A camera tube slides inside a cylindrical housing and must be locked by finger and thumb, at about 150 N mm. The housing is 43.5 mm in diameter and has a radial M4 x 0.7 tapped hole, threaded from its outside to 13.8 mm from the housing's axis. The anodised aluminium tube within is 26.95 mm in diameter, with 0.05 mm of play in the housing's bore. Once locked it must hold 20 N along its length, with greasy faces at a friction coefficient of about 0.10, and its surface should not be scored. Nothing may reach beyond 35 mm from the housing's axis, even one turn loose. The locking part works indoors, is wiped with ethanol, and is needed 3,000 times a year.

Locking must end at the tube, never at the housing. I make the shank 8.575 mm long, so the tip touches a centred tube while the head is still 0.3 mm clear. That gap absorbs the length tolerance, the tube's play and some flex.

With friction of 0.2 in thread and tip, 150 N mm gives about 205 N. Gripped at the tip and the far wall, the tube holds 2 x 0.10 x 205 = 41 N. The tip is flat, 3 mm across inside its chamfer, and brass C360 is softer than anodising, so the screw wears rather than the tube.

The head is 9.5 mm in diameter and 8.8 mm long. It ends 30.9 mm from the axis when locked and 31.6 mm one turn loose. Straight-knurled brass rod is sold in this diameter, so the 32 grooves need no cutting. I turn the shank, with a relief 3 mm in diameter under the head for the threading tool, then dome the head in a second set-up and blacken it.

The model, in build123d:

```python
"""Thumbscrew, tip towards -Z. Z = 0 is the head's underside, 22.05 mm from the housing's axis when the tip touches the tube."""

from build123d import *

OUTER_D = 43.5  # housing
EDGE = 0.3  # height of the bevel between knurl and dome
PLAY = 0.05  # off the shaft of a sliding fit
RELIEF_W = 1.5  # thread reliefs
GUIDE_D = 27  # H8 bore of the housing
SKIRT_D = GUIDE_D - PLAY
SCREW_D = 4
HEAD_D, HEAD_L = 9.5, 8.8  # the diameter is a usual size of straight-knurled brass rod
HEAD_CHAMFER = 0.6
DOME_D, DOME_H = 8.5, 1.8
RIBS, RIB_DEPTH, RIB_GAP = 32, 0.35, 0.7  # straight knurl
HEAD_GAP = 0.3  # between head and housing when the tip clamps; the shank's length is held to +-0.05
SCREW_RELIEF_D = 3
TIP_CHAMFER = 0.5
HEAD_X = OUTER_D / 2 + HEAD_GAP
SHANK_L = HEAD_X - SKIRT_D / 2
DOME_Z = HEAD_L - DOME_H
DOME_R = (DOME_D**2 / 4 + DOME_H**2) / (2 * DOME_H)


def half_section(*corners):
    """Points of a turned outline, from (diameter, height) pairs."""
    return [(d / 2, z) for d, z in corners]


def rim(piece, d, z):
    """The circular edge of that diameter at that height."""
    circles = piece.edges().filter_by(GeomType.CIRCLE)
    return circles.filter_by(lambda e: abs(2 * e.radius - d) + abs(e.arc_center.Z - z) < 0.001)


with BuildPart() as screw:
    # Flat tip, shank, thread relief and domed head
    with BuildSketch(Plane.XZ):
        with BuildLine():
            outline = Polyline(half_section(
                (0, HEAD_L), (0, -SHANK_L), (SCREW_D, -SHANK_L), (SCREW_D, -RELIEF_W), (SCREW_RELIEF_D, -RELIEF_W),
                (SCREW_RELIEF_D, 0), (HEAD_D, 0), (HEAD_D, DOME_Z - EDGE), (DOME_D, DOME_Z)))
            RadiusArc(outline @ 1, outline @ 0, -DOME_R)
        make_face()
    revolve(axis=Axis.Z)
    chamfer(rim(screw, SCREW_D, -SHANK_L), TIP_CHAMFER)
    chamfer(rim(screw, HEAD_D, 0), HEAD_CHAMFER)
    # Straight knurl
    with BuildSketch():
        with PolarLocations(HEAD_D / 2, RIBS):
            Polygon((-RIB_DEPTH, 0), (0, -RIB_GAP / 2), (0, RIB_GAP / 2), align=None)
    extrude(amount=HEAD_L, mode=Mode.SUBTRACT)

result = screw.part
```
